- Carries one motor of a racing quadcopter; 8,000 a year, four per frame. Left and right corners are mirror images, and one part should serve them all.
- Datum: inner clamp screw, x toward the motor. M3 screws at x = 0 and 21 hold it between two flat plates.
- Motor axis at x = 128.6: four M3 screws on a 16 to 19 mm circle, shaft clip up to 7 mm, bell up to 32 mm across.
- The frame's middle lies at (-21.3, 3.2), where four arms meet. Each has one quadrant, bounded by lines at 53.65° and 36.35° to its axis.
- A 5 mm post stands at (7.6, -10.3).
- An M2 screw with a 3.8 mm head passes through at (-7.3, 1.1).
- Thrust is 15 N, and the motor may rise 2 mm at most. A bad landing gives 100 N.
- The first set is for bench fits only and won't fly.

Stiffness and the landing load set the section: 15 x 4 mm. In 0/90 carbon sheet of 55 GPa, with half the fibres lengthwise, 15 N lifts the motor 1.4 mm. At the outer screw 11.9 mm of width is left, which sees 340 MPa at 100 N against 550 MPa. The bench set is routed from phenolic laminate, which would break in that landing.

The 15 mm width passes the post by about 0.3 mm. The root stops 0.05 mm short of the next arm's, so the four butt and steady each other round a 16 mm hollow. Everything is cut straight through, so the same arm turned over makes the opposite hand. Laid the wrong way up, its root hits the neighbour.

At the motor, four slots cover the 16 to 19 mm circles round an 8 mm shaft hole. Two lobes reach 22 mm from the axis, 6 mm past the bell, to meet flat ground before it in an edge-on fall. A thin pole can still get between them.

The model, in CadQuery:

```python
"""Arm. One outline for all four arms: two of them lie turned over."""

import math
import cadquery as cq

WHEELBASE = 300  # between diagonal motors
PROP_D, PROP_GAP = 178, 5  # standard 7 inch propellers; the gap fore and aft takes the arms' swing on their screws and their bow under thrust
STACK = 30.5  # standard flight controller square, M3
MINI_STACK = 20  # standard small board square, M2
CLAMP_PITCH = 21  # between the two screws of an arm
ARM_T = 4
M3_CLEAR = 3.2
CLAMP_HOLE = 3.1  # close on the M3 screws that locate an arm
M2_HEAD_CLEAR = 4.2  # lets the small stack's screws up to the centre plate
ARM_W = 15
FLARE_START, FLARE_ANGLE, FLARE_R = 17.5, 40, 25  # before the motor axis
SHOULDER_R, WAIST_R, FORK_R = 4, 4, 1.2
LOBE_W, LOBE_REACH, LOBE_R = 14, 22, 4
SHAFT_HOLE = 8
MOTOR_SCREWS = (16, 19)  # standard seat of 22xx to 25xx motors: M3 screws, 16 to 19 apart
ROOT_GAP = 0.05  # between the roots: less than the play on their screws, so that they butt
ROOT_HOLLOW = 16  # between the four roots; an arm that lies the wrong way up runs into its neighbour
HEEL_Y, HEEL_R = 14, 6  # the root's heel, toward the other arm of its side
MOTOR_X = (PROP_D + PROP_GAP) / 2
MOTOR_Y = math.sqrt((WHEELBASE / 2) ** 2 - MOTOR_X**2)
ARM_ANGLE = math.degrees(math.atan2(MOTOR_Y - STACK / 2, MOTOR_X - STACK / 2))
ARM_L = math.hypot(MOTOR_X - STACK / 2, MOTOR_Y - STACK / 2)
ARM_PLANE = cq.Plane(
    origin=(STACK / 2, STACK / 2, 0),
    xDir=(MOTOR_X - STACK / 2, MOTOR_Y - STACK / 2, 0),
    normal=(0, 0, 1),
)


def on_arm(along, across=0):
    """A point of the rear right arm, in the frame's plan."""
    return ARM_PLANE.toWorldCoords((along, across, 0)).toTuple()[:2]


def in_arm(x, y):
    """A point of the frame's plan, as the rear right arm has it."""
    return ARM_PLANE.toLocalCoords(cq.Vector(x, y, 0)).toTuple()[:2]


def edge_at(across, x=None, y=None):
    """Where an edge of the rear right arm has the given x or y."""
    (x0, y0), slope = on_arm(0, across), math.tan(math.radians(ARM_ANGLE))
    return (x, y0 + (x - x0) * slope) if y is None else (x0 + (y - y0) / slope, y)


def polar(x, y, radius, angle):
    return x + radius * math.cos(math.radians(angle)), y + radius * math.sin(math.radians(angle))


def both_sides(half):
    """Corners of the +y side, and their mirror images on the way back."""
    return half + [(x, -y, *rest) for x, y, *rest in reversed(half) if y]


def plate(corners, thickness):
    """A plate through corners (x, y) or (x, y, radius); the edge bows through a point that is marked (x, y, "arc")."""
    outline = cq.Workplane("XY").moveTo(*corners[0][:2])
    for before, here, after in zip(corners, corners[1:], corners[2:] + corners[:1]):
        if "arc" in here:
            outline = outline.threePointArc(here[:2], after[:2])
        elif "arc" not in before:
            outline = outline.lineTo(*here[:2])
    body = outline.close().extrude(thickness)
    for x, y, radius in (c for c in corners if len(c) == 3 and "arc" not in c):
        corner = cq.selectors.NearestToPointSelector((x, y, thickness / 2))
        body = body.edges("|Z").edges(corner).fillet(radius)
    return body


half, crotch = ARM_W / 2, LOBE_W / math.sqrt(2)
slope = math.tan(math.radians(FLARE_ANGLE))
shoulder = (half + FLARE_START * slope - crotch) / (1 + slope)
spread = math.degrees(math.asin(LOBE_W / 2 / LOBE_REACH))
pad = both_sides([
    (ARM_L - FLARE_START, half, FLARE_R),
    (ARM_L - shoulder, crotch + shoulder, SHOULDER_R),
    (ARM_L, crotch, WAIST_R),
    (*polar(ARM_L, 0, LOBE_REACH, 45 + spread), LOBE_R),
    (*polar(ARM_L, 0, LOBE_REACH, 45), "arc"),
    (*polar(ARM_L, 0, LOBE_REACH, 45 - spread), LOBE_R),
    (ARM_L + crotch, 0, FORK_R),
])
root = [
    in_arm(*edge_at(-half, y=ROOT_GAP / 2)),
    in_arm(ROOT_GAP / 2, ROOT_GAP / 2),
    in_arm(ROOT_GAP / 2, HEEL_Y),
    (*in_arm(*edge_at(half, y=HEEL_Y)), HEEL_R),
]
holes = (
    cq.Workplane("XY")
    .pushPoints([(0, 0), (CLAMP_PITCH, 0)])
    .circle(CLAMP_HOLE / 2)
    .extrude(ARM_T)
)
hollow = cq.Workplane("XY").pushPoints([in_arm(0, 0)]).circle(ROOT_HOLLOW / 2).extrude(ARM_T)
head_hole = (
    cq.Workplane("XY")
    .pushPoints([in_arm(MINI_STACK / 2, MINI_STACK / 2)])
    .circle(M2_HEAD_CLEAR / 2)
    .extrude(ARM_T)
)
shaft_hole = cq.Workplane("XY", origin=(ARM_L, 0, 0)).circle(SHAFT_HOLE / 2).extrude(ARM_T)
motor_slots = (
    cq.Workplane("XY", origin=(ARM_L, 0, 0))
    .polarArray(sum(MOTOR_SCREWS) / 4, 45, 360, 4)
    .slot2D((MOTOR_SCREWS[1] - MOTOR_SCREWS[0]) / 2 + M3_CLEAR, M3_CLEAR)
    .extrude(ARM_T)
)
arm = (
    plate(root + pad, ARM_T)
    .cut(holes)
    .cut(hollow)
    .cut(head_hole)
    .cut(shaft_hole)
    .cut(motor_slots)
)

result = arm
```
